This is one of two upright plates that form the column of a benchtop robot cell. Between them they carry about 25 kg of overhead plate, robot and electronics, centred 300 mm from the column's rear edge, plus 30 N of sideways shaking.

Measure x from the rear edge and heights from the bench.

- Base top at 15, overhead plate's underside at 562. Both bring M6 screws at x = 16, 60, 120, 164 and receive 6 mm dowels at x = 38 and 142, all 10 mm in from the outer face. The shelf and bin leave 20 mm of thickness.
- Shelf edge: M5 threads at x = 15, 65, 115, 165, height 271.
- Bin: M4 screws from inside at x = 12 and 36, height 251.
- Rear cover: M4 screws at heights 300, 420, 540, also 10 mm in from the outer face.
- Three 16 mm buttons at x = 36, 90, 144, height 177, for panels up to 6 mm, with 30 mm contact blocks behind.
- Earth: M4 inside at (35, 344).
- Button leads: M4 inside at (90, 207), for the screw of their cable tie.

Fan air must leave between heights 285 and 545. A hand must reach the hopper drive below 120. Make 100 a year.

I mill the plate from 6061 and use the full 20 mm, since its edges must hold M6 threads and pressed dowels. The dowel bores are reamed to 5.98 mm, so the pins stay in this plate when the column is taken apart.

The hand opening is 114 x 112 mm and leaves two legs of 33 mm. Even if both plates were that weak over their whole height, 30 N would move the top by 30 x 547³ / (12 x 69,000 x 88,000) = 0.07 mm.

Air leaves through 28 slots of 8 x 42 mm, inside a recess 2 mm deep. At the buttons, 32 mm wells from the inside thin the plate to 6 mm and take the contact blocks. The shelf screws' heads sink into the outer face.

The head runs forward to x = 218 as a 14 mm thick gusset, which shortens the overhead plate's free overhang by 38 mm. One more M4 thread sits inside at (90, 207).

The part in build123d (millimetres):

```python
"""Far side plate, drawn lying flat: x runs from the rear edge, y is the height over the bench, the inner face is z = 0 and the outer face z = -20."""

from build123d import *

PITCH = {2: 0.4, 3: 0.5, 4: 0.7, 5: 0.8, 6: 1.0, 16: 1.5}
CLEAR = {3: 3.4, 4: 4.5, 5: 5.5, 6: 6.6, 8: 9.0}
COUNTERBORE = {3: 6.0, 4: 8.0, 5: 10.0, 6: 11.0, 8: 14.0}
DOWEL_PRESS = 0.02  # a stock undersize reamer, for an ISO 2338 m6 dowel that is pressed in
WIDTH = 300
BASE_T = 15
TOP_Z = 562
SIDE_L, SIDE_T = 180, 20
OUTER = WIDTH / 2
INNER = OUTER - SIDE_T
SIDE_MID = SIDE_L / 2
SIDE_Y = (INNER + OUTER) / 2
GUSSET_L, GUSSET_T, GUSSET_SLANT = 218, 14, 22
WINDOW_L, WINDOW_H, WINDOW_R, WINDOW_Z = 114, 112, 12, 92
VENT_L, VENT_H, VENT_R, VENT_DEPTH, VENT_Z = 150, 268, 6, 2, 414
SLOT_W, SLOT_L, SLOT_PITCH, SLOT_COUNT = 8, 42, (22, 70), (7, 4)
BUTTON_Z, BUTTON_X = 177, (36, 90, 144)
BUTTON_HOLE, BUTTON_WELL, BUTTON_PANEL = 16.2, 32, 6  # 16 mm buttons to IEC 60947-5-1
TIE_HOLE = (SIDE_MID, 207)
SIDE_SCREW_X, SIDE_DOWEL_X = (16, 60, 120, 164), (38, 142)
SIDE_DOWEL_D, SIDE_DOWEL_DEPTH = 6, 11
SHELF_Z, SHELF_T, SHELF_SCREW_X = 265, 12, (15, 65, 115, 165)
SHELF_MID = SHELF_Z + SHELF_T / 2
REAR_SCREWS = [(s * SIDE_Y, z) for s in (-1, 1) for z in (300, 420, 540)]
BIN_SCREWS = [(12, 251), (36, 251)]
SIDE_EARTH = (35, 344)


def facing(point, out):
    return Location(Plane(point, z_dir=out))


def level(points, z):
    return [(x, y, z) for x, y in points]


CUT = Mode.SUBTRACT


def drawn(plane, points):
    with BuildSketch(plane) as sketch:
        Polygon(*points, align=None)
    return Compound([Face(f.outer_wire()) if f.normal_at().dot(plane.z_dir) > 0 else -Face(f.outer_wire()) for f in sketch.sketch.faces()])


def slab(length, width, radius, z0, z1, mode=Mode.ADD, at=(0, 0)):
    with BuildSketch(Plane.XY.offset(min(z0, z1))) as sketch:
        with Locations(at):
            RectangleRounded(length, width, radius)
    extrude(sketch.sketch, abs(z1 - z0), mode=mode)


def turned(*profile, mode=Mode.ADD):
    """Revolves a profile of (diameter, z) about Z."""
    return revolve(drawn(Plane.XZ, [(d / 2, z) for d, z in profile]).faces(), Axis.Z, mode=mode)


def drill(points, out, *steps, lead=0, tip=False):
    """Stepped holes in the face that looks along out; steps are (diameter, depth), tip is the drill's point."""
    profile, above = [(0, 0)] + [(steps[0][0] + 2 * lead, 0)] * bool(lead), lead
    for d, depth in steps:
        profile += [(d, -above), (d, -depth)]
        above = depth
    tool = turned(*profile, (0, -above - 0.18 * steps[-1][0] * tip), mode=Mode.PRIVATE)
    with Locations(*[facing(p, out) for p in points]):
        add(tool, mode=CUT)


def tapped(points, out, size, depth):
    """Blind threads, drilled three pitches deeper."""
    drill(points, out, (size, depth), (size - PITCH[size], depth + 3 * PITCH[size]), tip=True)


def reamed(points, out, d, depth):
    """Blind dowel holes."""
    drill(points, out, (d, depth), (round(d - 0.2, 1), depth + 0.5), lead=0.3, tip=True)


def counterbored(points, out, size, seat, through):
    drill(points, out, (COUNTERBORE[size], seat), (CLEAR[size], through))


s = -1

inward, outward, mid = (0, 0, -s), (0, 0, s), s * SIDE_T / 2
under = TOP_Z - GUSSET_T
with BuildPart() as part:
    with BuildSketch() as outline:
        Polygon((0, BASE_T), (SIDE_L, BASE_T), (SIDE_L, under - GUSSET_SLANT), (SIDE_L + GUSSET_SLANT, under), (GUSSET_L, under), (GUSSET_L, TOP_Z), (0, TOP_Z), align=None)
        fillet([v for v in outline.vertices() if BASE_T < v.Y < TOP_Z and v.X < GUSSET_L], 9)
        with Locations((SIDE_MID, WINDOW_Z)):
            RectangleRounded(WINDOW_L, WINDOW_H, WINDOW_R, mode=CUT)
        with Locations((SIDE_MID, VENT_Z)), GridLocations(*SLOT_PITCH, *SLOT_COUNT):
            SlotOverall(SLOT_L, SLOT_W, rotation=90, mode=CUT)
    extrude(amount=SIDE_T, dir=outward)
    slab(VENT_L, VENT_H, VENT_R, s * (SIDE_T - VENT_DEPTH), s * SIDE_T, CUT, (SIDE_MID, VENT_Z))
    counterbored([(x, SHELF_MID, s * SIDE_T) for x in SHELF_SCREW_X], outward, 5, 5.5, SIDE_T)
    drill([(x, BUTTON_Z, 0) for x in BUTTON_X], inward, (BUTTON_WELL, SIDE_T - BUTTON_PANEL), (BUTTON_HOLE, SIDE_T))
    tapped(level(BIN_SCREWS + [TIE_HOLE, SIDE_EARTH], 0), inward, 4, 9)
    for height, out in ((BASE_T, (0, -1, 0)), (TOP_Z, (0, 1, 0))):
        tapped([(x, height, mid) for x in SIDE_SCREW_X], out, 6, 13)
        reamed([(x, height, mid) for x in SIDE_DOWEL_X], out, SIDE_DOWEL_D - DOWEL_PRESS, SIDE_DOWEL_DEPTH)
    tapped([(0, z, mid) for y, z in REAR_SCREWS if y > 0], (-1, 0, 0), 4, 10)

result = part.part
```
